Each hand of a fitter, often gloved, holds one of these while cranking a band tensioning tool, and it must spin freely so that it doesn't rub the palm. It mounts in an eye 12 mm thick with a 10 mm bore, 88 mm from the crank's axis, and points rearward from the eye's back face; the front of the eye is clear. If one hand does all the work the push reaches 176 N. Rain and grit get everywhere, and with two to a tool the need is 10,000 a year.

At 10,000 a year this is a bar-lathe part, so I make handle and axle in one piece from free-cutting steel 11SMnPb30, zinc plated. A push of 176 N at mid-length, 29 mm from the eye, bends the 9.9 mm journal with 5.1 Nm, or 54 MPa. Strength isn't the issue.

The journal leaves 0.1 mm of play in the bore. A 13.5 mm collar stops it on the eye's back face, and a standard 8 mm E-clip holds it in front. The clip's groove starts 12.2 mm from the collar, which gives 0.2 mm of end play, enough to spin without rattling much.

The handle is 57.5 mm long and 13.5 mm across, which is room for two gloved fingers at about 25 mm each, or nearly three bare ones; the rest of the hand closes past the free end. It narrows to 11 mm behind the collar, and the free end has a 5.5 mm radius where it meets the palm.

The part in CadQuery (millimetres):

```python
"""Grip."""

import cadquery as cq

EYE_L = 12
GRIP_L, GRIP_D, GRIP_NECK, GRIP_TAPER, GRIP_R, COLLAR_L = 57.5, 13.5, 11, 21, 5.5, 2.5
JOURNAL_D, JOURNAL_L, END_PLAY = 9.9, 15.5, 0.2
CLIP_GROOVE = 8
CLIP_T = 1
GROOVE_X = -EYE_L - END_PLAY

grip = (
    cq.Workplane("XY")
    .moveTo(-JOURNAL_L, 0)
    .lineTo(GRIP_L, 0)
    .lineTo(GRIP_L, GRIP_D / 2 - GRIP_R)
    .tangentArcPoint((GRIP_L - GRIP_R, GRIP_D / 2), relative=False)
    .lineTo(GRIP_TAPER, GRIP_D / 2)
    .lineTo(2 * COLLAR_L, GRIP_NECK / 2)
    .lineTo(COLLAR_L, GRIP_D / 2)
    .lineTo(0, GRIP_D / 2)
    .lineTo(0, JOURNAL_D / 2)
    .lineTo(GROOVE_X, JOURNAL_D / 2)
    .lineTo(GROOVE_X, CLIP_GROOVE / 2)
    .lineTo(GROOVE_X - CLIP_T - 0.05, CLIP_GROOVE / 2)
    .lineTo(GROOVE_X - CLIP_T - 0.05, JOURNAL_D / 2)
    .lineTo(-JOURNAL_L + 0.5, JOURNAL_D / 2)
    .lineTo(-JOURNAL_L, JOURNAL_D / 2 - 0.5)
    .close()
    .revolve(360, (0, 0, 0), (1, 0, 0))
)

result = grip
```
